Two hangers carry the right jaw of a foam gripper, like a pair of legs. They need ties low down so that they don't rack sideways when the robot swings.

The hangers are box sections with 2 mm walls, 140 mm wide in the closing direction and 80 across it. Their centre lines are 876 mm apart. Two ties are planned, centred 550 and 728 mm below the tool flange; the hangers start at 178 and end at 755. The ties must not stick out below the hangers' feet.

Reckon with a sideways force of 500 N at the feet, an estimate from the jaw's mass and the robot's acceleration. The robot's payload is used up, so keep the ties light. Yearly need: 1,200.

Racking bends a tie at its ends, in the upright plane, so the section should be taller than it is wide. I choose box section 40 × 50 × 1.5 mm with the 50 mm upright. The lower tie then ends at 753 mm, just above the hangers' feet.

If the ties took all the racking themselves, 500 N × 0.577 m would be shared by four ends, 72 N m each. With a section modulus of 3,720 mm³, rounded corners included, that is 19 MPa. The wall could be thinner for strength, but 1.5 mm still welds safely to the hanger's 2 mm.

Each tie fits between the hangers' inner faces, 876 − 80 = 796 mm. It is sawn square from S235 tube and welded on, with no holes or end plates.

CAD program (build123d, mm):

```python
"""Right brace: a tie between the right jaw's two hangers.

It is drawn on end, along z from 0. In the gripper it lies across, with y upright.
"""

from collections import namedtuple
from math import acos, atan2, cos, degrees, hypot, radians, sin
from build123d import *

LEAD_IN = 0.8
EDGE_BREAK = 0.5
PITCH = {3: 0.5, 4: 0.7, 5: 0.8, 6: 1, 8: 1.25, 10: 1.5, 12: 1.75, 16: 2, 20: 2.5, 24: 3}


def polar(radius, angle, centre=(0, 0)):
    return (centre[0] + radius * cos(radians(angle)), centre[1] + radius * sin(radians(angle)))


GROOVE_W = 4
DECK_HALF = 350
BAR_W = 30
SKIM, SHIM_T = 1, 1  # milled off each seat, and a shim's thickness; both help to set how far apart the hangers stand
BAR_Y = DECK_HALF - 1 - BAR_W / 2
GUIDE_H = 40
PAD_T = 10
BEAM = 80
PAD_STACK = SHIM_T + PAD_T - SKIM
Carrier = namedtuple("Carrier", "way rail_x carriage_x rail_y out x0 x1")  # the slide that carries the jaw; its hangers stand beam_y to either side of the middle
RIGHT = Carrier(1, 280, 250, BAR_Y + BAR_W / 2 - SKIM, 1, 105, 735)
JAW_RAIL = (40, 50)
JAW_WALL = 1.5


def spot(axis, u, v, level):
    """The point at (u, v) on the plane that crosses an axis at a level."""
    return Vector({"X": (level, u, v), "Y": (u, level, v), "Z": (u, v, level)}[axis])


def facing(side, level, at=(0, 0)):
    """A place on a face that looks toward a side, such as "-Y"."""
    axis = side[1]
    return Plane(spot(axis, *at, level), x_dir=spot(axis, 1, 0, 0), z_dir=spot(axis, 0, 0, int(side[0] + "1"))).location


def outline(rounds, axis="Z", level=0, inset=0):
    """The face inside arcs (u, v, radius), taken anticlockwise, and their common tangents. A negative radius is a hollow."""
    rounds = [(u, v, r - inset) for u, v, r in rounds]
    pairs = list(zip(rounds, rounds[1:] + rounds[:1]))
    normals = [degrees(atan2(b[1] - a[1], b[0] - a[0]) - acos((a[2] - b[2]) / hypot(b[0] - a[0], b[1] - a[1]))) for a, b in pairs]
    edges = []
    for k, (a, b) in enumerate(pairs):
        start, end = normals[k - 1], normals[k]
        turn = (end - start) % 360 if a[2] > 0 else -((start - end) % 360)
        arc = [spot(axis, *polar(a[2], angle, a), level) for angle in (start, start + turn / 2, end)]
        edges += [Edge.make_three_point_arc(*arc), Edge.make_line(arc[2], spot(axis, *polar(b[2], end, b), level))]
    return Face(Wire(edges))


def spun(points, axis="Z", at=(0, 0)):
    """A body of revolution through (radius, level); a third number rounds that corner."""
    with BuildPart() as body:
        with BuildSketch(Plane(spot(axis, *at, 0), x_dir=spot(axis, 1, 0, 0), z_dir=spot(axis, 1, 0, 0).cross(spot(axis, 0, 0, 1)))) as section:
            with BuildLine():
                Polyline(*[p[:2] for p in points], close=True)
            make_face()
            for p in points:
                if len(p) == 3:
                    fillet(section.vertices().sort_by_distance((p[0], p[1], 0))[0], p[2])
        revolve(axis=Axis(spot(axis, *at, 0), spot(axis, 0, 0, 1)))
    return body.part


def prism(rounds, axis, start, end):
    with BuildPart() as body:
        extrude(outline(rounds, axis, start), amount=end - start, dir=spot(axis, 0, 0, 1))
    return body.part


TAP_RUN_OUT = 3  # pitches of drilled hole under a thread


def rims(all_faces, cut):
    """The outlines that a break follows, each with whether it lies round a hole."""
    plane = Plane(facing(cut.side, cut.top))
    found = [(wire, wire in face.inner_wires()) for face in all_faces.filter_by(plane) if plane.contains(face.center(), 0.01) for wire in face.wires()]
    return [min(found, key=lambda rim: rim[0].distance_to(spot(cut.side[1], *at, cut.top))) for at in cut.at]


def machine(cuts, turns=(0,)):
    """Takes the features off the part that is being built, once for each turn about z."""
    for cut in cuts:
        if cut.kind == "break":
            chamfer([edge for wire, _ in rims(faces(), cut) for edge in wire.edges()], EDGE_BREAK)
            continue
        if cut.kind == "slot":
            add(prism([(*at, cut.d / 2) for at in cut.at], cut.side[1], cut.top, cut.bottom), mode=Mode.SUBTRACT)
            continue
        deep, places = abs(cut.top - cut.bottom), [Rot(0, 0, turn) * facing(cut.side, cut.top, at) for turn in turns for at in cut.at]
        if cut.kind in ("flat", "land"):
            with Locations(*places):
                Box(*cut.d, deep, align=(Align.CENTER, Align.CENTER, Align.MAX), mode=Mode.SUBTRACT)
            continue
        r = cut.d / 2
        section = [(0, 0), (r, 0), (r, -deep), (0, -deep)]
        if cut.kind == "seat":
            section[1:2] = [(r + LEAD_IN, 0), (r, -LEAD_IN)]
        if cut.kind == "bevel":
            section = [(r - EDGE_BREAK, 0), (r - EDGE_BREAK + 2 * deep, 0), (r - EDGE_BREAK + deep, -deep)]
        if cut.kind == "step":
            section = [(cut.cored / 2, 0), (r, 0), (r, -deep), (cut.cored / 2, -deep)]
        if cut.kind == "groove":
            section = [(r - GROOVE_W / 2, 0), (r + GROOVE_W / 2, 0), (r + GROOVE_W / 2, -deep), (r - GROOVE_W / 2, -deep)]
        if cut.kind == "tap":
            pitch = cut.pitch or PITCH[cut.d]
            core, floor = r - pitch / 2, -deep - TAP_RUN_OUT * pitch
            section[3:] = [(core, -deep), (core, floor), (0, floor - 0.6 * core)]
        if cut.kind in ("ream", "way"):
            section[3] = (0, -deep - 0.6 * r)
        tool = spun(section)
        with Locations(*places):
            add(tool, mode=Mode.SUBTRACT)


def box_tube(w, h, wall, length, cuts=()):
    with BuildPart() as part:
        with BuildSketch():
            RectangleRounded(w, h, 2 * wall)
            RectangleRounded(w - 2 * wall, h - 2 * wall, wall, mode=Mode.SUBTRACT)
        extrude(amount=length)
        machine(cuts)
    return part.part


def beam_y(carrier):
    return carrier.rail_y + carrier.out * (GUIDE_H + PAD_STACK + BEAM / 2)


def span(carrier):
    return 2 * beam_y(carrier) - BEAM


result = box_tube(*JAW_RAIL, JAW_WALL, span(RIGHT))
```
